The fixed body of a pneumatic slide table, 65.5 mm long, houses two 12 mm pistons at up to 0.7 MPa, 10 mm either side of centre and 7.7 mm above the base; 6,000 a year. In millimetres from the front face, a 24 wide guide block sits 16.5 up on 3 mm dowels at 10 and 41 and M3 screws at 25 and 35; M5 screws at 17 and 49 and 4 mm dowels at 10 and 42 hold the base; rod covers and caps sit behind circlips in 13 mm mouths, 6 deep in front, 3.5 behind. On the left flank, 23 out, are both M5 air ports and, over 2.5 to 22.5, a stop holder passing 470 N forward through M4 screws at 7 and 18, 13.8 up, and a dowel between; two 4 mm round switches slide along the right.

Bores, guide channel and switch grooves all run the full length, so at 6,000 a year I extrude the section in 6063, then machine the seats, bores and holes. The bores are reamed to 12.03 mm, and hard anodising closes them to 12.005 mm.

The web between them is 8 mm, which leaves 1.5 mm beside each M5 thread. One cross drilling joins the rear chambers and another the front ones. The stop holder leaves no room for a fitting at the front drilling, so a lengthwise passage leads its air to a port 28 mm from the front. The other port is at 54.5 mm.

Around the front drilling the bore is relieved to 12.8 mm with 30 degree ramps, so the piston seals pass its edge untouched. The wall under that relief is 1.3 mm, and 0.7 MPa × 6.4 / 1.3 gives only 3.4 MPa. The holder's dowel sits in a pressed hole and takes the forward force, so the screws only keep the holder from tipping.

CAD program (CadQuery, mm):

```python
"""Body."""

from math import radians, tan
import cadquery as cq

length = 75
lead_in = 0.3
edge_break = 0.2
pitch = {1.6: 0.35, 2.5: 0.45, 3: 0.5, 4: 0.7, 5: 0.8, 8: 1}  # metric coarse, and M8 x 1
clearance_d = {1.6: 1.8, 3: 3.4, 4: 4.5}
counterbore_d = {3: 6, 4: 7.5}
body_y = 9.5
body_l, body_w, body_h = length - body_y, 46, 17.5
slope_w, slope_h = 4, 2
body_corner = 0.4
ledge_chamfer = 1.3  # clears the corners of the stop bolt's M8 lock nut, which sits against the front of the stop holder
seat_w, seat_z = 24.6, 16.5  # channel for the guide block
bore_x, bore_z = 10, 7.7
bore_d = 12  # H9
coat_t = 0.025  # hard anodising: half of it grows outward, so a hole closes by this much
bore_cut_d = 12.03  # as reamed; 12.005 under its coat
mouth_d, front_mouth_l, rear_mouth_l = 13, 6, 3.5  # counterbores for covers and caps
seal_lead, seal_lead_angle = 0.3, 30  # eases the seals into the bore
ring_groove_d, ring_groove_w, ring_margin = 13.6, 1.1, 1  # DIN 472 groove for a 13 mm bore
groove_d, groove_slot, groove_x, groove_zs = 4.2, 3.2, 20.5, (12, 5.5)  # round grooves for 4 mm auto switches
mount_ys, mount_thread_l, mount_sink_d, mount_sink = (17, 49), 10, 7.5, 4.5  # M5 from below or M4 from above
locator_d, locator_play, locator_slot = 4, 0.015, 5  # blind hole and slot for 4 mm dowels, in the middle of H9
base_locator_ys, base_locator_depth = (10, 42), 2.5
port_ys, port_z, port_thread_l, port_depth = (28, 54.5), 7, 4.2, 5.5  # M5 x 0.8 air ports, retract and extend, with room for a 10 mm socket
cross_d, cross_y = 2.85, 12  # cross drillings join both rod chambers and both head chambers
undercut_d, undercut_l = 12.8, 3.2  # the piston seals pass the front cross drilling here without touching it
passage_x, passage_l = -19.1, port_ys[0] - 0.5  # the same drill, from the front face past that cross drilling to the front port
plug_d, cross_plug_sunk, passage_plug_sunk = 3, 1.7, 3.8  # balls shut the open ends, the passage's behind the ring groove
plug_press, plug_seat_past = 0.03, 0.5  # each is pressed, with sealant, into a seat that is reamed past its middle
guide_y = 16.5
guide_screw_ys = (18, 28)
guide_screw_sink = 3.3
dowel_ys = (3, 34)
dowel_depth = 3
dowel_press_d = 2.98
dowel_pilot_d = 2.8
dowel_drilled = 3.5
holder_y = 12
holder_screw_ys = (4.5, 15.5)
holder_screw_z = 13.8
holder_dowel_z = 12.5
holder_thread_l, holder_drilled = 6.75, 7.85
sides = (-1, 1)
base_locator_d = locator_d + locator_play + coat_t
cross_end_x = bore_x - bore_d / 2 + lead_in
undercut_ramp = (undercut_d - bore_cut_d) / 2 / tan(radians(seal_lead_angle))
holder_dowel_y = sum(holder_screw_ys) / 2


def plain_hole(part, face, points, d, depth):
    return part.copyWorkplane(face).pushPoints(points).hole(d, depth)


def eased_hole(part, face, points, d, depth, ease=lead_in):
    return part.copyWorkplane(face).pushPoints(points).cskHole(d, d + 2 * ease, 90, depth)


def tapped_hole(part, face, points, d, depth, drilled):
    part = eased_hole(part, face, points, d, depth, edge_break)
    return plain_hole(part, face, points, d - pitch[d], drilled)


def sunk_hole(part, face, points, d, depth, sink_d, sink):
    part = plain_hole(part, face, points, d, depth)
    return eased_hole(part, face, points, sink_d, sink, edge_break)


def round_piece(points):
    """A round piece about the y axis, from its (radius, y) section."""
    return cq.Workplane("XY").polyline(points).close().revolve(360, (0, 0, 0), (0, 1, 0))


def body_blank():
    """The extruded section, with its switch grooves and bores."""
    side, seat = body_w / 2, seat_w / 2
    return (
        cq.Workplane("XZ")
        .polyline([(-side, 0), (side, 0), (side, body_h - slope_h), (side - slope_w, body_h), (seat, body_h), (seat, seat_z),
                   (-seat, seat_z), (-seat, body_h), (ledge_chamfer - side, body_h), (-side, body_h - ledge_chamfer)])
        .close()
        .extrude(-body_l)
        .pushPoints([(groove_x, z) for z in groove_zs])
        .circle(groove_d / 2)
        .cutBlind(-body_l)
        .pushPoints([(groove_x + groove_d / 2, z) for z in groove_zs])
        .rect(groove_d, groove_slot)
        .cutBlind(-body_l)
        .edges("|Y and >X and (not <Z)")
        .fillet(body_corner)
        .pushPoints([(s * bore_x, bore_z) for s in sides])
        .circle(bore_cut_d / 2)
        .cutBlind(-body_l)
    )


def bore_mouth(depth):
    """What is cut into one end of a bore: lead-in, ring groove, counterbore and the seals' lead-in."""
    r, ring = mouth_d / 2, ring_groove_d / 2
    end = depth + seal_lead / tan(radians(seal_lead_angle))
    return round_piece([(0, 0), (r + edge_break, 0), (r, edge_break), (r, ring_margin), (ring, ring_margin), (ring, ring_margin + ring_groove_w),
                        (r, ring_margin + ring_groove_w), (r, depth), (bore_cut_d / 2 + seal_lead, depth), (bore_cut_d / 2, end), (0, end)])


def bore_undercut():
    """A shallow groove round the bore, about y = 0, with a ramp for the seal on each side."""
    half = [(0, undercut_l / 2 + undercut_ramp), (bore_cut_d / 2, undercut_l / 2 + undercut_ramp), (undercut_d / 2, undercut_l / 2)]
    return round_piece([*half, *[(r, -y) for r, y in reversed(half)]])


flank = -body_w / 2
front_mouth, rear_mouth, undercut = bore_mouth(front_mouth_l), bore_mouth(rear_mouth_l).mirror("XZ"), bore_undercut()

base = cq.Workplane("YX")  # points are (y, x)
seat = cq.Workplane("XY", origin=(0, 0, seat_z))
left = cq.Workplane("ZY", origin=(flank, 0, 0))  # points are (z, y)
front = cq.Workplane("XZ")

body = body_blank()
for s in sides:
    body = (
        body.cut(front_mouth.translate((s * bore_x, 0, bore_z)))
        .cut(rear_mouth.translate((s * bore_x, body_l, bore_z)))
        .cut(undercut.translate((s * bore_x, cross_y, bore_z)))
    )

# Base: mounting holes, locators and the guide's screws
body = tapped_hole(body, base, [(y, 0) for y in mount_ys], 5, mount_thread_l, seat_z)
body = eased_hole(body, base, [(base_locator_ys[0], 0)], base_locator_d, base_locator_depth, edge_break)
slot_y = base_locator_ys[1]
body = (
    body.copyWorkplane(base)
    .pushPoints([(slot_y, 0)])
    .slot2D(locator_slot, base_locator_d)
    .cutBlind(-base_locator_depth)
    .edges(cq.selectors.BoxSelector((-locator_slot, slot_y - locator_slot, -edge_break), (locator_slot, slot_y + locator_slot, edge_break)))
    .chamfer(edge_break)
)
body = sunk_hole(body, base, [(guide_y - body_y + y, 0) for y in guide_screw_ys], clearance_d[3], seat_z, counterbore_d[3], guide_screw_sink)

# Seat: the guide's dowels, and room for the heads of the mounting screws
guide_dowels = [(0, guide_y - body_y + y) for y in dowel_ys]
body = eased_hole(body, seat, guide_dowels, dowel_press_d, dowel_depth)
body = plain_hole(body, seat, guide_dowels, dowel_pilot_d, dowel_drilled)
body = eased_hole(body, seat, [(0, y) for y in mount_ys], mount_sink_d, mount_sink, edge_break)

# Left flank: ports, air passages, and the holder's screws and dowel
body = tapped_hole(body, left, [(port_z, y) for y in port_ys], 5, port_thread_l, port_depth)
body = plain_hole(body, left, [(port_z, y) for y in (cross_y, port_ys[1])], cross_d, cross_end_x - flank)
body = eased_hole(body, left, [(port_z, cross_y)], plug_d - plug_press, cross_plug_sunk + plug_seat_past, edge_break)
body = sunk_hole(body, front, [(passage_x, port_z)], cross_d, passage_l, plug_d - plug_press, passage_plug_sunk + plug_seat_past)
body = tapped_hole(body, left, [(holder_screw_z, holder_y - body_y + y) for y in holder_screw_ys], 4, holder_thread_l, holder_drilled)
holder_dowel = [(holder_dowel_z, holder_y - body_y + holder_dowel_y)]
body = eased_hole(body, left, holder_dowel, dowel_press_d, dowel_depth)
body = plain_hole(body, left, holder_dowel, dowel_pilot_d, dowel_drilled)

result = body
```
